A slip clutch in a small twist joint is set by one ring nut, and this is that nut. It has to bend a flat spring washer by 0.2 mm, which gives the 600 N the clutch needs, and then stay put.

The stainless hub has an M20 × 0.5 thread, interrupted by two flats 18.4 mm apart. Take z = 0 at the washer's outer face when flat. The hub ends at z 1.9, and another frame turns past at z 2.4. The washer is 28.4 mm across and 0.8 thick, with a bore of 20.2, and it turns with the hub. It rests only on a land outside 26.4 mm diameter, so it must be pressed close to its bore. A pocket 28.8 mm across surrounds nut and washer.

The fitter sets the clutch from the open end, before the other frame goes on. Ten a year, greased.

The washer bends only if it is pushed near its bore while its rim rests on the land. So the nut has a lip 21.4 mm across and 0.4 mm high, and touches nothing else. With the lip 0.2 mm into the washer's flat position, 0.2 mm is still free under the nut's body, which leaves room to adjust.

It is 2.1 mm thick and ends flush with the hub, 0.5 mm from the turning frame. That gives about four turns of thread. The flats leave about three quarters of each turn, so 600 N shears roughly 49 mm² at 12 MPa.

The body is 27 mm across, 0.9 mm clear of the pocket all round. No hexagon could be gripped in there, so two 1.5 mm holes, 23.6 mm apart, take a face spanner. Phosphor bronze turns well on the stainless thread. A weak threadlocker, put on the thread before the nut, keeps the setting; both threads must be free of grease for it. Lip and thread are cut in one chucking, which keeps the lip square to the thread.

CAD program (build123d, mm):

```python
"""Roll nut. The washer's outer face, when flat, is at z = 1.9 here, so every z is 1.9 more than in the brief."""

from build123d import *

ROLL_GEAR_Y = (0.25, 3.8)
ROLL_SEAT_D = 20
ROLL_LANDS_Y = (-1.4, 1.1)
ROLL_RELIEF = 0.4
ROLL_SPRING_T = 0.8
ROLL_SPRING_BEND = 0.2
ROLL_NUT_PEG_R = 11.8
ROLL_NUT_Y = (ROLL_LANDS_Y[1] + ROLL_SPRING_T - ROLL_SPRING_BEND, ROLL_GEAR_Y[1])
ROLL_NUT = ([(21.4, ROLL_NUT_Y[0]), (21.4, ROLL_NUT_Y[0] + ROLL_RELIEF), (27, ROLL_NUT_Y[0] + ROLL_RELIEF), (27, ROLL_NUT_Y[1])], [(ROLL_SEAT_D, y) for y in ROLL_NUT_Y])
Z = Vector(0, 0, 1)
CUT = Mode.SUBTRACT


def outline(*corners):
    """A sketch through corners (u, v) or (u, v, radius)."""
    with BuildSketch(mode=Mode.PRIVATE) as sketch:
        with BuildLine():
            Polyline(*[c[:2] for c in corners], close=True)
        make_face()
        for u, v, radius in (c for c in corners if len(c) == 3):
            fillet(sketch.vertices().sort_by_distance((u, v, 0))[0], radius)
    return sketch.sketch


def chamfered(profile):
    """The corners (radius, z) of a turned profile, with its chamfers drawn in."""
    corners = [Vector(p[0] / 2, p[1]) for p in profile]
    points = []
    for i, (p, corner) in enumerate(zip(profile, corners)):
        if len(p) == 2:
            points.append(corner)
            continue
        for j in (i - 1, i + 1):
            points.append(corner + (corners[j] - corner).normalized() * p[2] if 0 <= j < len(corners) else None)
    return points


def contours(profile):
    """Outside and inside of a turned piece as (radius, z); a chamfer at an end runs into the end face."""
    sides = []
    for side, toward in zip(profile, (-1, 1)):
        points = chamfered(side)
        for end in (0, -1):
            if points[end] is None:
                points[end] = Vector(side[end][0] / 2 + toward * side[end][2], side[end][1])
        sides.append([(round(p.X, 4), round(p.Y, 4)) for p in points])
    return sides


def spin(points, plane=Plane.XY, mode=Mode.ADD):
    """Revolves corners (radius, z) about a plane's z."""
    revolve(outline(*points).moved(plane.location * Plane.XZ.location), Axis(plane.origin, plane.z_dir), mode=mode)


def turned(profile):
    outside, inside = contours(profile)
    spin(outside + inside[::-1])


def hole(at, along, d, depth, sink=0, ream=False):
    """A drilled or reamed hole, with a 90 degree countersink of that diameter."""
    return {"at": Vector(at), "along": along, "d": d, "depth": depth, "sink": sink, "ream": ream, "tap": 0}


def drill(holes):
    for h in holes:
        r, mouth = h["d"] / 2, h["sink"] / 2
        wall = [(mouth, 0), (r, mouth - r)] if mouth else [(r, 0)]
        if h["tap"]:
            wall = [(h["tap"] / 2, 0), (h["tap"] / 2, h["length"]), (r, h["length"])]
        spin([(0, 0), *wall, (r, h["depth"]), (0, h["depth"] + 0.6 * r)], Plane(h["at"], z_dir=h["along"]), CUT)


ROLL_NUT_HOLES = [hole((side * ROLL_NUT_PEG_R, 0, ROLL_NUT_Y[1]), -Z, 1.5, 2.2) for side in (-1, 1)]  # for a face spanner

with BuildPart() as nut:
    turned(ROLL_NUT)
    drill(ROLL_NUT_HOLES)

result = nut.part
```
